Grease must stay in, and grit out, where a bolted cover meets the face of a large bearing housing on a rock crusher. The joint's thickness also sets how much the bearing can move endways.

Datum is the bore's axis. The housing bore is 480 mm and the cover's flange 600 mm in diameter. Eight M20 screws lie on a 548 mm circle, the first at 22.5 degrees and then every 45. The cover's spigot is 29.5 mm long from the flange's face, and on the drive side the bearing's stack ends 29.48 mm below the housing's face. We want 0.3 to 0.6 mm of end play there; the other bearing floats.

The housing is split across the middle, so the face may have a faint step. It runs warm, up to 70 °C, in grease. Two per machine, 40 a year.

End play here is the joint's thickness less 0.02 mm, so metal on metal would leave none and the cover would press on the bearing. A 0.5 mm gasket gives 0.48 mm, inside the range asked for.

I use gasket card: it stands grease at 70 °C and is soft enough to take up a faint step at the housing's split. A rubber sheet would squeeze by an uncertain amount, and the end play with it.

The outside is 598 mm, 1 mm inside the flange's edge all round, so nothing sticks out. The bore is 480.5 mm, just clear of the spigot, so no edge hangs into the bearing. The eight holes are 22 mm, to let the M20 screws through without tearing it.

At 40 a year it is cut by laser; a cutting die would hardly be used.

The part in build123d (millimetres):

```python
"""Bearing cover gasket."""

from collections import namedtuple
from math import cos, radians, sin
from build123d import *

Point = namedtuple("Point", "u v")
Annulus = namedtuple("Annulus", "bore outside width")
GASKET_T = 0.5
EDGE = 1
FRAME_BEARING = Annulus(260, 480, 174)
COVER_R = 300
COVER_SCREW_R = 274
COVER_SCREW_ANGLES = [22.5 + 45 * k for k in range(8)]
METRIC = {
    6: (10, 4, 5.2, 3.2, 6.4, 12, 1.6, 6.6),
    8: (13, 5.3, 6.8, 4, 8.4, 16, 1.6, 9),
    12: (18, 7.5, 10.8, 6, 13, 24, 2.5, 13.5),
    16: (24, 10, 14.8, 8, 17, 30, 3, 17.5),
    20: (30, 12.5, 18, 10, 21, 37, 3, 22),
    24: (36, 15, 21.5, 12, 25, 44, 4, 26),
    30: (46, 18.7, 25.6, 15, 31, 56, 4, 33),
    36: (55, 22.5, 31, 18, 37, 66, 5, 39),
    48: (75, 30, 38, 24, 52, 92, 8, 52),
}
FLATS, HEAD_H, NUT_H, THIN_H, WASHER_BORE, WASHER_D, WASHER_T, CLEAR = ({d: row[k] for d, row in METRIC.items()} for k in range(8))
ON_FLOOR = (Align.CENTER, Align.CENTER, Align.MIN)


def slanted(origin, angle, u, v=0):
    """The point u along and v across a line that leaves origin at angle."""
    c, s = cos(radians(angle)), sin(radians(angle))
    return Point(origin[0] + u * c - v * s, origin[1] + u * s + v * c)


def polar(r, angle):
    return slanted((0, 0), angle, r)


def bolt_circle(r, z, angles=COVER_SCREW_ANGLES):
    return [(*polar(r, a), z) for a in angles]


def ring(outside, bore, length):
    with BuildPart() as piece:
        Cylinder(outside / 2, length, align=ON_FLOOR)
        Hole(bore / 2)
    return piece.part


r = COVER_R
seat_d = FRAME_BEARING.outside
screw_r = COVER_SCREW_R
screw = 20

with BuildPart() as piece:
    add(ring(2 * (r - EDGE), seat_d + EDGE / 2, GASKET_T))
    with Locations(*bolt_circle(screw_r, 0)):
        Hole(CLEAR[screw] / 2)

result = piece.part
```
